The gripper of a sack manipulator needs a body that hangs from its air cylinder and carries two swinging jaws. Hands and sacks touch it all day, in cement dust.

Datum: the cylinder's axis, at its mounting face.
- Cylinder: collar 45 mm, four M10 screws on a 72 mm square. Its rod works downward through the body.
- Jaws: two level 20 mm shafts, 150 mm in front of and behind the datum and 167 mm below it. Each jaw's hub is 336 mm long over its bushes; spacers fill the rest.
- Handle: two M10 bolts on each side, 110 and 170 mm in front, 65 mm down.
- Attachments: four M6 threads on top, 185 mm to each side, 110 and 160 mm behind.
- Ribs and end plates will be welded in, and a valve panel onto the top, 190 mm in front.
- Loads: 2.0 kN down from the cylinder while gripping, and 3.0 kN outward at each shaft.
- 300 a year; low mass matters.

A top for the cylinder and two walls for the shafts make a U, and one folded sheet gives all three without a weld at the corners. I use 4 mm S355, laser-cut and bent twice with an 8 mm inner radius: 424 mm wide, 400 mm deep, 200 mm high. A machined block or a casting would be far heavier at the end of a long arm.

Each shaft's 3.0 kN is shared by two walls, so a hole sees 1,500 / (20 x 4) = 19 MPa. The holes lie 33 mm above the lower edge, which leaves 23 mm of sheet below them. They are reamed in one jig after the ribs, end plates and valve panel are welded on, because welding would pull them out of line.

The top has a 45.3 mm hole that centres on the cylinder's collar, so the M10 holes can be 11 mm. The attachment holes are tapped straight into the sheet. The walls' free corners are rounded to 8 mm for hands and sacks.

CAD program (CadQuery, mm):

```python
"""Housing. Lies on its left wall: x runs up that wall, y toward the handle.

The origin is the middle of that wall's lower edge, on the outside. In the constants,
heights count from 650 mm above the cylinder's mounting face, and y runs away from the handle.
"""

import cadquery as cq

CLEARANCE = {4: 4.5, 6: 6.6, 8: 9, 10: 11, 12: 13, 16: 18}
CLIP_D = 20
GRIP_SQUARE, GRIP_COLLAR = 72, 45  # ISO 15552
HOUSING_TOP, HOUSING_W, HOUSING_D, HOUSING_H, HOUSING_T, HOUSING_BEND = -650, 424, 400, 200, 4, 8
SHEET_CORNER = 8  # on corners that hands and sacks meet
BLANK_SCREWS = [(x, y) for x in (-185, 185) for y in (110, 160)]  # they shut the tapped holes for attachments
HINGE_Y, HINGE_Z = 150, -817
STAY_Z = -715
STAY_BOLTS = (-170, -110)

HOUSING_KNEE = HOUSING_T + HOUSING_BEND
COLLAR_HOLE = GRIP_COLLAR + 0.3  # centres on the cylinder's collar
HOUSING_LOW = HOUSING_TOP - HOUSING_H
HINGE_HOLES = [(HINGE_Z - HOUSING_LOW, y) for y in (-HINGE_Y, HINGE_Y)]

inside = (
    cq.Workplane("XY", origin=(0, 0, HOUSING_T))
    .box(HOUSING_H - HOUSING_T, HOUSING_D, HOUSING_W - 2 * HOUSING_T, centered=(False, True, False))
    .edges("|Y and >X")
    .fillet(HOUSING_BEND)
)
side_holes = (
    cq.Workplane("XY")
    .pushPoints(HINGE_HOLES)
    .circle(CLIP_D / 2)
    .pushPoints([(STAY_Z - HOUSING_LOW, -y) for y in STAY_BOLTS])
    .circle(CLEARANCE[10] / 2)
    .extrude(HOUSING_W)
)
top_holes = (
    cq.Workplane(cq.Plane(origin=(HOUSING_H, 0, HOUSING_W / 2), xDir=(0, 0, 1), normal=(-1, 0, 0)))
    .circle(COLLAR_HOLE / 2)
    .rarray(GRIP_SQUARE, GRIP_SQUARE, 2, 2)
    .circle(CLEARANCE[10] / 2)
    .pushPoints([(x, -y) for x, y in BLANK_SCREWS])
    .circle(6 / 2)  # M6
    .extrude(HOUSING_T)
)

housing = (
    cq.Workplane("XY")
    .box(HOUSING_H, HOUSING_D, HOUSING_W, centered=(False, True, False))
    .edges("|Y and >X")
    .fillet(HOUSING_KNEE)
    .cut(inside)
    .edges("|Z and <X")
    .fillet(SHEET_CORNER)
    .cut(side_holes)
    .cut(top_holes)
)

result = housing
```
